Shell half for a small robot's shin: it hides the ankle servo and the metal knee fork. The other half brings the screws. x runs up from the ankle axis, y forward, z from the seam into this half.

- Servo: x -10 to 28, y ±10, z to 15.5; lug z to 3, with holes at (32, ±7). A 20 mm horn shows on this side in one leg, a 10 mm boss in the other.
- Screws: 2.2 mm tapping, through the lug, ending at z 11.
- Ankle fork and covers: turn ±50° about the ankle axis, over the shell's lower end from z 19.0, and reach up to x 12. The base that joins their arms swings under that end, its screws 19.5 mm from the axis.
- Knee: axis at x 59. The fork is 20 mm wide, z 19 to 20.5, with screw heads to 22.1. The thigh, z to 17.7, ends 17 mm below the axis: round behind, and flat in front, where its kneecap reaches y 40. It folds back by 110° inside the fork.
- Flat leads, 1.4 mm thick: one comes down the rear flank to the servo; one leaves along the front flank and passes out at the lower rear.
- Joint loads stay in the servo's case and the forks; the shell sees knocks and hands.
- Yearly need: 20,000.

With the joint loads in servo and forks, a 2 mm ABS injection moulding is enough.

At the ankle the outside lies at z 17.7, below the turning fork. From x 12, where the ankle covers end, it flares out and reaches 25.5 at x 35. Its inside at 23.5 leaves 1.4 mm over the knee's screw heads.

Above the servo the shell opens for the thigh. In front the wall ends at x 41.5, 17.5 mm below the knee axis, so little gap shows. At the back it ends 7 mm lower, because the thigh comes down there when the knee folds.

A collar locates the servo's case, and a 20.8 mm window passes the horn, so one piece fits both legs. Two slim 4.2 mm bosses meet the lug at z 3. Each screw has 8 mm of thread in them. The pilot hole is 1.7 mm halfway along that thread, because its draft narrows it toward the end.

A rib pinches the front lead, and a notch in the seam lets it out at the rear. The rim carries a lip.

The part in build123d (millimetres):

```python
"""Shin tray. It is drawn with z as in the brief, and mirrored about the seam at the end: the finished shell lies below z = 0, and only its lip stands above."""

import math
from functools import cache
from build123d import *

WALL = 2.0
RIB = 1.4
DRAFT, BOSS_DRAFT = 1.0, 0.6
SHUT_OFF = 4.0  # an opening's edge leans by this where the mould's halves shut on each other along it
LIP_HEIGHT, LIP_PLAY = 1.2, 0.15
BELOW_SEAM = -2.0  # skins run on this far past the seam, for the lip
PILOT_D, CLEAR_D, WELL_D = 1.7, 2.4, 4.5  # holes for 2.2 mm tapping screws: thread, shank, head
BOSS_D, WELL_BOSS_D, WELL_FLOOR, THREAD_GRIP = 4.2, 7.0, 2.0, 8.0
CABLE_NOTCH = 7.0
NOTCH_DEPTH = 2.4
NOTCH_NOSE = 1.25
GRIP_X, GRIP_GAP = 8.0, 1.1  # ribs pinch the leads against a servo's flank
SERVO_HEAD = 10.0
SERVO_TAIL = 36.0
SERVO_HALF_WIDTH, SERVO_HALF_DEPTH, SERVO_CORNER = 10.0, 15.5, 4.0
LUG_X = 32.0
LUG_Y = 7.0
LUG_HALF = 3.0
WINDOW_D, SEAT_PLAY, COLLAR_HEIGHT, COLLAR_END = 20.8, 0.2, 2.8, 17.0
LUG_HOLES = [(LUG_X, LUG_Y), (LUG_X, -LUG_Y)]
FORK_REACH = 23.0
FORK_GAP = 19.3  # half the room between a fork's covers
LINK = SERVO_TAIL + FORK_REACH  # upper arm and shin: a servo with a bracket on its tail
LIMB_HALF = SERVO_HALF_DEPTH + 0.2 + WALL  # half the depth of a shell round a servo
SHIN_OUTLINE = [(-5, 4, 12), (-5, -2, 12), (28, -34, -20), (LINK, 0, 20.5), (49.5, 28.5, -7), (37, 22.5, 5.5), (25, 16, 6), (15.5, 20, -4)]
SHIN_FLARE = (12.0, 35.0, 25.5)
SHIN_EDGE, SHIN_LIP, SHIN_REAR_END = 3.0, 41.5, 34.5


def contour(circles, inset=0.0, z=0.0):
    """The wire round an outline's circles at height z, drawn in by inset."""
    rounds = [(Vector(x, y, z), r - inset) for x, y, r in circles]
    if len(rounds) == 1:
        return Wire.make_circle(rounds[0][1], Plane(rounds[0][0]))
    normals = []
    for (a, ra), (b, rb) in zip(rounds, rounds[1:] + rounds[:1]):
        normals.append(math.atan2(b.Y - a.Y, b.X - a.X) - math.acos((ra - rb) / (b - a).length))
    spot = lambda k, angle: rounds[k][0] + Vector(math.cos(angle), math.sin(angle)) * rounds[k][1]
    edges = []
    for k, (start, end) in enumerate(zip(normals[-1:] + normals, normals)):
        sweep = (end - start) % math.tau - (math.tau if rounds[k][1] < 0 else 0)
        edges.append(Edge.make_three_point_arc(spot(k, start), spot(k, start + sweep / 2), spot(k, end)))
        edges.append(Edge.make_line(spot(k, end), spot((k + 1) % len(rounds), end)))
    return Wire(edges)


def oblong(width, height, r, x=0.0, y=0.0):
    """The outline of a rectangle with round corners."""
    return [(x + u * (width / 2 - r), y + v * (height / 2 - r), r) for u, v in ((-1, -1), (1, -1), (1, 1), (-1, 1))]


def slope(degrees):
    return math.tan(math.radians(degrees))


def pad(circles, root, tip, inset=0.0, draft=DRAFT, edge=0.0, size_at=None):
    """An outline raised from root to tip, narrowing by its draft; true to size at the root, or at size_at."""
    way, size_at = math.copysign(1, tip - root), root if size_at is None else size_at
    solid = Solid.make_loft([contour(circles, inset + (z - size_at) * way * slope(draft), z) for z in (root, tip)], ruled=True)
    return solid.fillet(edge, solid.faces().sort_by(Axis.Z)[-(way > 0)].edges()) if edge else solid


def post(x, y, d, root, tip, draft=BOSS_DRAFT):
    """A round boss or core pin of diameter d at its tip."""
    plane, length = Plane((x, y, tip), z_dir=(0, 0, root - tip)), abs(root - tip)
    return Solid.make_cone(d / 2, d / 2 + length * slope(draft), length, plane) if draft else Solid.make_cylinder(d / 2, length, plane)


def block(x=(-400, 400), y=(-400, 400), z=(-400, 400)):
    """A box between limits; open wherever none is given."""
    return Solid.make_box(max(x) - min(x), max(y) - min(y), max(z) - min(z), Plane((min(x), min(y), min(z))))


def rib(x, y, root, tip):
    """A drafted rib that fills the limits x and y at its root."""
    lean = abs(tip - root) * slope(BOSS_DRAFT)
    ends = [Wire.make_polygon([(min(x) + d, min(y) + d, z), (max(x) - d, min(y) + d, z), (max(x) - d, max(y) - d, z), (min(x) + d, max(y) - d, z)]) for d, z in ((0, root), (lean, tip))]
    return Solid.make_loft(ends, ruled=True)


def across(circles, inset=0.0, half=100.0):
    """An outline in X and Z, drawn through along Y."""
    return Solid.extrude(Face(contour(circles, inset, -half)), (0, 0, 2 * half)).rotate(Axis.X, 90)


def doorway(start, half, r):
    """The room beyond X = start between the two plates of a fork; it is widest at the seam."""
    lean = (half - r + 20) * slope(SHUT_OFF)
    return across([(start + r - lean, -20, r), (start + 80, -20, r), (start + 80, half - r, r), (start + r, half - r, r)])


def above(solid, z=0.0):
    return solid & block(z=(z, 400))


def half_shell(skin, rim=None, wall=WALL, rim_from=-400.0):
    """Half a housing from its skin, a function of the depth under the surface; beyond X = rim_from its rim is plain, a "lip" or a "rebate"."""
    with BuildPart() as shell:
        add(above(skin(0)))
        if rim == "lip":
            add(skin((wall + LIP_PLAY) / 2) & block((rim_from + 2 * LIP_PLAY, 400), z=(-LIP_HEIGHT, 0.5)))
        if rim == "rebate":
            add(skin((wall - LIP_PLAY) / 2) & block((rim_from, 400), z=(-1, LIP_HEIGHT + 2 * LIP_PLAY)), mode=Mode.SUBTRACT)
        add(skin(wall), mode=Mode.SUBTRACT)
    return shell.part


def inside(skin, first, *others):
    """Bosses and ribs, cut off where they have run well into the wall."""
    return (Compound(first.fuse(*others).solids()) if others else first) & skin(1.3)


def screw_boss(x, y, tip, well, draft=BOSS_DRAFT):
    """The boss of a tapping screw: wide on the side of its head, slim on the side of its thread."""
    return post(x, y, WELL_BOSS_D if well else BOSS_D, tip + 55, tip, draft)


def screw_well(x, y, tip):
    """The sunk hole for a tapping screw's head and shank."""
    return post(x, y, WELL_D, tip + 55, tip + WELL_FLOOR) + post(x, y, CLEAR_D, tip + WELL_FLOOR + 1, tip, 0)


def pilot(x, y, mouth, end):
    """The hole in which a tapping screw cuts its thread. It is true to size halfway along that thread, and its draft closes it toward the point."""
    return post(x, y, PILOT_D - 2 * (abs(end - mouth) - THREAD_GRIP / 2) * slope(BOSS_DRAFT), mouth, end)


def screw_hole(x, y, tip, well, depth=11.0):
    return screw_well(x, y, tip) if well else pilot(x, y, tip, tip + depth)


def cable_notch(outline, x, y, leads=1):
    """The leads' way through a seam, near (x, y); the wall ends in a round nose on each side of it."""
    wall, depth = contour(outline, WALL / 2), leads * NOTCH_DEPTH
    middle = wall.param_at_point(wall.closest_points((x, y, 0))[0])
    lean = lambda z: (depth - z) * slope(SHUT_OFF)
    end = lambda side, z: (middle + side * (CABLE_NOTCH / 2 + NOTCH_NOSE + lean(z)) / wall.length) % 1
    spot = lambda side, z, out=0: wall @ end(side, z) + (wall % end(side, z)).rotate(Axis.Z, 90) * out * (1.5 * WALL + 2 * lean(z)) + Vector(0, 0, z)
    gap = Solid.make_loft([Wire.make_polygon([spot(side, z, out) for side, out in ((-1, 1), (1, 1), (1, -1), (-1, -1))]) for z in (-3, depth)], ruled=True)
    return gap.cut(*(post(spot(side, 0).X, spot(side, 0).Y, 2 * (NOTCH_NOSE - 4 * slope(SHUT_OFF)), depth + 1, -4, SHUT_OFF) for side in (-1, 1)))


def lead_grips(*flanks):
    """Ribs that pinch the leads against a servo's flanks, and keep a joint's pull off the plugs."""
    return [rib((GRIP_X - RIB / 2, GRIP_X + RIB / 2), (flank * (SERVO_HALF_WIDTH + GRIP_GAP), flank * 22), LIMB_HALF, 2) for flank in flanks]


@cache
def servo_collar():
    """The low wall that locates a servo's case in a shell."""
    case = oblong(60, 2 * SERVO_HALF_WIDTH, SERVO_CORNER, 30 - SERVO_HEAD)
    low, high = LIMB_HALF - WALL - COLLAR_HEIGHT, LIMB_HALF + 1
    wall = pad(case, high, low, -SEAT_PLAY - RIB, BOSS_DRAFT, size_at=low) - pad(case, low - 1, high + 1, -SEAT_PLAY, BOSS_DRAFT, size_at=low)
    return wall & rib((-20, COLLAR_END), (-20, 20), high + 1, low - 1)


def servo_seat(skin, at, wells, grips=()):
    """What a shell gains for a servo: its collar, two bosses that clamp the fixing lug, and the leads' grips."""
    return inside(skin, at * servo_collar(), *(at * screw_boss(x, y, LUG_HALF, wells) for x, y in LUG_HOLES), *lead_grips(*grips))


def horn_window(at=Location()):
    return at * post(0, 0, WINDOW_D, 30, LIMB_HALF - WALL - COLLAR_HEIGHT - 1, 0)


def lug_holes(at, wells):
    return [at * screw_hole(x, y, LUG_HALF, wells, 12.5) for x, y in LUG_HOLES]


def flared(circles, flare, edge, depth):
    """The skin of a link that is slim round its servo and flares out over the next fork."""
    start, end, high = flare
    angle = 2 * math.atan((high - LIMB_HALF) / (end - start))
    r = 0.48 * (end - start) / math.sin(angle)
    roof = [(-60, -20, 5), (110, -20, 5), (110, high - 5, 5), (end, high - r, r), (start, LIMB_HALF + r, -r), (-60, LIMB_HALF - 5, 5)]
    solid = (pad(circles, BELOW_SEAM - depth, 30, depth, size_at=0) & across(roof, depth)).solid()
    return rounded_roof(solid, max(edge - depth, 0.6))


def rounded_roof(solid, r):
    """Rounds the edges between a skin's roof and its drafted sides."""
    sides = [face for face in solid.faces() if abs(face.normal_at().Z) < 0.05]
    side_edges = {edge for face in sides for edge in face.edges()}
    roof_edges = {edge for face in solid.faces() if face.normal_at().Z >= 0.05 for edge in face.edges()}
    return solid.fillet(r, list(side_edges & roof_edges))


@cache
def shin_skin(depth):
    return flared(SHIN_OUTLINE, SHIN_FLARE, SHIN_EDGE, depth)


def shin_openings():
    """The thigh's room between the knee discs, lower at the back, and the notch for the foot's cable."""
    rear = doorway(SHIN_REAR_END, FORK_GAP, 3) & block(y=(-60, -SERVO_HALF_WIDTH - 1.5))
    return [doorway(SHIN_LIP, FORK_GAP, 3), rear, cable_notch(SHIN_OUTLINE, -12, -10.5)]


wells = False

with BuildPart() as half:
    add(half_shell(shin_skin, "rebate" if wells else "lip"))
    add(servo_seat(shin_skin, Location(), wells, grips=(1,)))
    add([horn_window(), *lug_holes(Location(), wells), *shin_openings()], mode=Mode.SUBTRACT)
    if not wells:
        mirror(about=Plane.XY, mode=Mode.REPLACE)

result = half.part
```
